A robot's cable loom, 36 mm thick, enters a steel tube from below and twists by 185° either way as the arm swings. The tube's lower edge would chafe it. This piece protects the loom there.

Datum: the tube's lower end.
- Bore 82, with a 2 mm chamfer at the mouth.
- A groove in the bore, 83.2 in diameter, from 21.8 to 26.8 above the end.
- The tube's end is 102 across. Below it there is free room up to 48 mm from the axis; beyond that, on one side, a rib of the cast base hangs 5 mm lower than the end.

The piece goes in from below by hand press, once the tube is fixed, and must hang there without screws. It must also stay in after shipping at −20 °C. Oil mist is possible. Leave at least 65 mm of clear bore. 20 a year.

The loom rubs, so the piece should be smooth, slippery and softer than the steel tube: acetal. Twenty a year are turned from tube; a mould would not pay.

The bore is 70. Its lower mouth is rounded by 9 mm and the upper one by 4, so the loom meets no edge. A collar of 92 × 8 stops against the tube's end and clears the rib by 2 mm.

The shank is 82.09, a press of 0.09. Acetal shrinks about 0.0001 per kelvin more than steel, so 40 K of cooling takes 82 × 40 × 0.0001 = 0.33 mm off it, and the grip is gone. A bead of 82.8 therefore sits 22 to 24 mm up and snaps into the groove. Cold, it still overlaps the bore by 0.2 mm a side. Beyond the bead a cone narrows to 80 and leads the piece in. Passing the bore squeezes the bead by only 1 %.

The part in build123d (millimetres):

```python
"""Tube liner."""

from collections import namedtuple
from build123d import *

BUSH_PRESS = 0.09
X, Y, Z = Vector(1, 0, 0), Vector(0, 1, 0), Vector(0, 0, 1)
CUT = Mode.SUBTRACT


def level(axis, at):
    return {"x": Plane.YZ.offset(at), "y": Plane.XZ.offset(-at), "z": Plane.XY.offset(at)}[axis]


def outline(points):
    """A sketch through corners (u, v) or (u, v, radius)."""
    if not isinstance(points, list):
        return points
    clockwise = sum(p[0] * q[1] - q[0] * p[1] for p, q in zip(points, points[1:] + points[:1])) < 0
    with BuildSketch(mode=Mode.PRIVATE) as sketch:
        Polygon(*[p[:2] for p in (points[::-1] if clockwise else points)], align=None)
        for p in points:
            if len(p) > 2 and p[2]:
                fillet(sketch.vertices().sort_by_distance((p[0], p[1], 0))[0], p[2])
    return sketch.sketch


def turned(axis, profile, at=(0, 0), mode=Mode.ADD):
    """A profile of (diameter, place along the axis[, radius]) revolved about an axis through at."""
    origin = level(axis, 0).from_local_coords(at)
    along, across = {"x": (X, Y), "y": (Y, -Z), "z": (Z, -X)}[axis]
    plane = Plane(origin, across, across.cross(along))
    revolve(plane * outline([(p[0] / 2, *p[1:]) for p in profile]), Axis(origin, along), mode=mode)


def rod(axis, d, start, end, at=(0, 0), mode=Mode.ADD, bore=0):
    turned(axis, [(bore, start), (d, start), (d, end), (bore, end)], at, mode)


Round = namedtuple("Round", "outside bore", defaults=[()])


def lathe(shape):
    bore = shape.bore or [(0, shape.outside[0][1]), (0, shape.outside[-1][1])]
    turned("z", [*shape.outside, *reversed(bore)])


TUBE_BORE = 82
LINER_D, LINER_SHANK, LINER_BEAD_D = TUBE_BORE + BUSH_PRESS, 22, TUBE_BORE + 0.8
TUBE_LINER = Round([(TUBE_BORE + 10, -8), (TUBE_BORE + 10, 0), (LINER_BEAD_D, 0), (LINER_BEAD_D, LINER_SHANK + 2), (TUBE_BORE - 2, 30)],
                   [(TUBE_BORE + 8, -8), (TUBE_BORE - 12, -8, 9), (TUBE_BORE - 12, 30, 4), (TUBE_BORE - 3, 30)])

with BuildPart() as liner:
    lathe(TUBE_LINER)
    rod("z", LINER_BEAD_D + 1, 0, LINER_SHANK, mode=CUT, bore=LINER_D)

result = liner.part
```
